A flight controller sits above a carbon plate, which conducts. Please design the barrier between them.

Take the middle of the controller's hole pattern as datum. M3 screws rise at the corners of a 30.5 mm square. At each one the barrier rests on a round steel nut, 5.56 mm across, whose top is 1.5 mm above the carbon. A nylon hexagon spacer, 5.5 mm across flats, is screwed down on it by hand. The controller's solder joints lie within a 34 mm square, 6 mm above the spacers' feet.

The stack has little height to spare. The frame flies outdoors and crashes, so the barrier must not crack. We build 3,000 frames a year with one barrier in each.

Polycarbonate insulates and takes knocks without cracking, and a 1 mm sheet costs the stack little height. A flat outline with four holes suits laser cutting, with no tool to pay for, though it browns the edges a little.

The sheet is 35 mm square, which covers the 34 mm field of solder joints. A plain square of that size would leave only 0.65 mm of material outside each screw hole, and the spacers' feet would hang over the edge. Each corner therefore grows into a round lobe of 3.4 mm radius about its hole. The spacer's corners reach 3.2 mm, so the whole foot is supported, and 1.8 mm remains around the 3.2 mm hole. Radii of 1 mm blend the lobes into the straight edges, so no sharp notch is left to start a crack.

The part in FreeCAD (millimetres):

```python
"""Insulator. Keeps the buyer's boards off the carbon, which conducts."""

import math

import FreeCAD as App
import Part
from FreeCAD import Vector

STACK_SQUARE = 30.5  # flight controller standard: M3 on 30.5 x 30.5
M3_CLEAR = 3.2
INSULATOR_T, INSULATOR_W = 1, 35
INSULATOR_LOBE_R, INSULATOR_BLEND_R = 3.4, 1


def square(side, x=0):
    """The four corners of a square about a point on the centre line."""
    return [Vector(x + i * side / 2, j * side / 2, 0) for i in (1, -1) for j in (1, -1)]


def swapped(p):
    """The point mirrored across the diagonal x = y."""
    return Vector(p.y, p.x, 0)


# One side and the lobe that follows it, with a blend on each side of the lobe
half = INSULATOR_W / 2
lobe = Vector(STACK_SQUARE / 2, STACK_SQUARE / 2, 0)
reach = INSULATOR_LOBE_R + INSULATOR_BLEND_R
blend_x = half + INSULATOR_BLEND_R
blend = Vector(blend_x, lobe.y - math.sqrt(reach**2 - (blend_x - lobe.x) ** 2), 0)

side_end = Vector(half, blend.y, 0)
lobe_start = lobe + (blend - lobe) * (INSULATOR_LOBE_R / reach)
toward_middle = (side_end - blend) + (lobe_start - blend)
toward_middle.normalize()
blend_middle = blend + toward_middle * INSULATOR_BLEND_R
lobe_tip = lobe + Vector(1, 1, 0) * (INSULATOR_LOBE_R / math.sqrt(2))

quarter = [
    Part.LineSegment(Vector(half, -blend.y, 0), side_end).toShape(),
    Part.Arc(side_end, blend_middle, lobe_start).toShape(),
    Part.Arc(lobe_start, lobe_tip, swapped(lobe_start)).toShape(),
    Part.Arc(swapped(lobe_start), swapped(blend_middle), swapped(side_end)).toShape(),
]
plan = Part.Wire(
    [e.rotated(Vector(0, 0, 0), Vector(0, 0, 1), 90 * k) for k in range(4) for e in quarter]
)

sheet = Part.Face(plan).extrude(Vector(0, 0, INSULATOR_T))
for p in square(STACK_SQUARE):
    sheet = sheet.cut(Part.makeCylinder(M3_CLEAR / 2, INSULATOR_T + 2, p - Vector(0, 0, 1)))

result = sheet
Part.show(result)
```
